Each drive wheel of a floor robot hangs on a swinging gearbox. This part is its motor-side half. Datum: motor axis at the inner face of the motor's plate; x toward the wheel axle, z toward the lid; mm.

- Motor below the plate: 24.4 diameter, 30.8 long, front edge chamfered 0.6, boss 6.4, two M3 threads at (0, ±8.5).
- 2 mm gear pins at x 14 and 32.6; a 9 mm bush at x 55, reaching to z −4.
- Gears between z 0 and 10, diameters 22.7, 30.8 and 36.3 in that order.
- Lid at z 10, with 2.2 screws at (−11, 0) and (40, ±16.7).
- The arm swings 28° about the motor axis in a fixed 28.3 bore, z −24.7 to −22.7. A flat stop lies 21.5 above the axle line.
- Wheel: 65 diameter, z −21 to −3, rim hollow to radius 25.7.
- Loads: 17 N at the wheel, 0.5 N m peak.
- Grease inside, hair outside; 100,000 a year.

Gear centres must hold while the wheel pushes on one end, so the case is moulded in nylon with 30 % glass. Plate and wall are 2 mm thick.

The pivot lies on the motor's axis, and one collar does two jobs. Its bore, 24.6 mm at the plate, holds the motor. Its end steps down to a 28 mm journal, 3.4 mm long, behind a shoulder that leaves 0.3 mm of end play. The radius at the collar's root is 0.7 mm, and lies in the chamfer of the motor's can.

The first gear pin stands over the collar's wall and needs no boss. The second has one, which reaches 25.1 mm from the axle, so the hollow rim turns clear round it. The bush sits in a 13 mm boss.

The wheel end has a radius of 21.5 mm, so it meets the flat stop with the arm level. Two screw bosses fill the corners between the larger gears, and the third stands behind the motor pinion.

CAD program (build123d, mm):

```python
"""Arm case."""

import math
from build123d import *

DRAFT = 0.6  # on moulded walls, ribs and bosses
THIN = 2.0
INSIDE_R = THIN / 2
CLEAR = 3.2
PILOT_S = 1.7
BOSS_S = 5.2
STAGES = [(0.5, 12, 44), (0.6, 12, 50), (0.8, 12, 44)]  # module, pinion, wheel
SHAFTS = [sum(m * (a + b) / 2 for m, a, b in STAGES[:k]) for k in range(4)]
ARM = SHAFTS[3]
CASE_DEPTH, CASE_R, HUB_OUT = 10, 21.5, 4
CASE_SCREWS, MOTOR_SCREWS = [(-11, 0), (40, -16.7), (40, 16.7)], [(0, -8.5), (0, 8.5)]
PIN_D = 2
PIN_Z = -2
BUSH_D = 9
CASE_Y = 132
COLLAR_D = 28
HOUSING = (-74, 37, 107.3, 149.5)


def tan(angle):
    return math.tan(math.radians(angle))


def polar(r, bearing, about=(0, 0)):
    return about[0] + r * math.cos(math.radians(bearing)), about[1] + r * math.sin(math.radians(bearing))


def outline(points, r=0, corners=None):
    """A sketch through the points, with all corners or those numbered rounded to r."""
    anticlockwise = sum(a[0] * b[1] - a[1] * b[0] for a, b in zip(points, points[1:] + points[:1])) > 0
    sketch = Face(Wire.make_polygon(points if anticlockwise else points[::-1]))
    if r:
        chosen = points if corners is None else [points[k] for k in corners]
        sketch = sketch.fillet_2d(r, [v for v in sketch.vertices() if any(math.dist((v.X, v.Y), p) < 1e-6 for p in chosen)])
    return sketch


def rect(x0, x1, y0, y1, r=0, grow=0):
    (x0, x1), (y0, y1) = sorted((x0, x1)), sorted((y0, y1))
    return outline([(x0 - grow, y0 - grow), (x1 + grow, y0 - grow), (x1 + grow, y1 + grow), (x0 - grow, y1 + grow)], r)


def link(a, ra, b, rb):
    """A sketch of two circles and the tangents between them."""
    way = math.degrees(math.atan2(b[1] - a[1], b[0] - a[0]))
    off = math.degrees(math.acos((ra - rb) / math.dist(a, b)))
    p, q, r, s = polar(ra, way - off, a), polar(rb, way - off, b), polar(rb, way + off, b), polar(ra, way + off, a)
    return Face(Wire([Edge.make_line(p, q), Edge.make_three_point_arc(q, polar(rb, way, b), r), Edge.make_line(r, s), Edge.make_three_point_arc(s, polar(ra, way + 180, a), p)]))


def prism(sketch, z0, z1, draft=DRAFT):
    """The sketch extruded from z0 to z1, narrowing on its way."""
    way = Vector(0, 0, abs(z1 - z0))
    solid = Solid.extrude_taper(sketch, way, draft) if draft else Solid.extrude(sketch, way)
    return (solid if z1 > z0 else solid.mirror(Plane.XY)).moved(Pos(0, 0, z0))


def cone(at, d, z0, z1, draft=DRAFT):
    base, h = Plane((*at, z0), x_dir=(1, 0, 0), z_dir=(0, 0, z1 - z0)), abs(z1 - z0)
    return Solid.make_cone(d / 2, d / 2 - h * tan(draft), h, base) if draft else Solid.make_cylinder(d / 2, h, base)


def turned(profile, r=0, corners=None):
    """A profile in (radius, z) revolved about z."""
    return Solid.revolve(outline(profile, r, corners).moved(Plane.XZ.location), 360, Axis.Z)


def rounded(solid, z, r=INSIDE_R):
    """The solid with its edges at height z rounded."""
    return solid.fillet(r, solid.edges().filter_by_position(Axis.Z, z - 0.01, z + 0.01))


def pad(sketch, z0, z1, draft=DRAFT):
    add(prism(sketch, z0, z1, draft))


def bosses(places, d, z0, z1, draft=DRAFT):
    add([cone(at, d, z0, z1, draft) for at in places])


def holes(places, d, z0, z1, draft=0):
    cut(*(cone(at, d, z0, z1, draft) for at in places))


def pilots(places, d, mouth, end):
    """Drafted holes for thread-forming screws, of diameter d halfway along the screw."""
    holes(places, d + 0.08, mouth, end, DRAFT)


def cut(*tools):
    add(list(tools), mode=Mode.SUBTRACT)


def lead_in(places, d, z, way, size=0.4):
    """Chamfers the mouths at height z of bores that run on toward way."""
    cut(*(cone(at, d + 2 * size, z, z + way * (size + 0.1), 45) for at in places))


CENTRE = [(0, 0)]


def case_outline(nose, inset=0):
    return link((0, 0), nose - inset, (ARM, 0), CASE_R - inset)


ARM_NOSE = 15.8
PINS, OUTPUT = [(x, 0) for x in SHAFTS[1:3]], [(ARM, 0)]


def gear_case(nose):
    """Plate, wall with a plain edge, screw bosses and the seats of motor, pins and bush."""
    pad(case_outline(nose), -THIN, CASE_DEPTH)
    room = rounded(prism(case_outline(nose, THIN), CASE_DEPTH, 0), 0)
    cut(room.cut(*(cone(at, BOSS_S, 0, CASE_DEPTH) for at in CASE_SCREWS), prism(rect(-nose, CASE_SCREWS[0][0], -1, 1), 0, CASE_DEPTH)))
    bosses(PINS[1:], 5.4, -THIN, -HUB_OUT + 0.6)
    bosses(OUTPUT, BUSH_D + 4, -THIN, -HUB_OUT)
    holes(PINS, PIN_D + 0.06, PIN_Z, 0)
    holes(OUTPUT, BUSH_D - 0.04, -HUB_OUT, 0)
    lead_in(PINS, PIN_D, 0, -1, 0.3)
    lead_in(OUTPUT, BUSH_D, 0, -1, 0.3)
    holes(CENTRE, 6.6, -THIN, 0)  # pilot of the motor's bearing boss
    holes(MOTOR_SCREWS, CLEAR, -THIN, 0)
    pilots(CASE_SCREWS, PILOT_S, CASE_DEPTH, 0.5)


shoulder = HOUSING[2] + THIN + 0.3 - CASE_Y
with BuildPart() as part:
    # The collar holds the motor and is the arm's inner journal; the radius at its root lies in the chamfer of the motor's can
    add(turned([(12.3, -THIN), (11, -THIN), (11, -1), (15.3, -1), (15.3, -THIN), (15.05, shoulder), (COLLAR_D / 2, shoulder), (COLLAR_D / 2 - 0.05, shoulder - 3.4), (12.6, shoulder - 3.4)], 0.7, [0]))
    gear_case(ARM_NOSE)

result = part.part
```
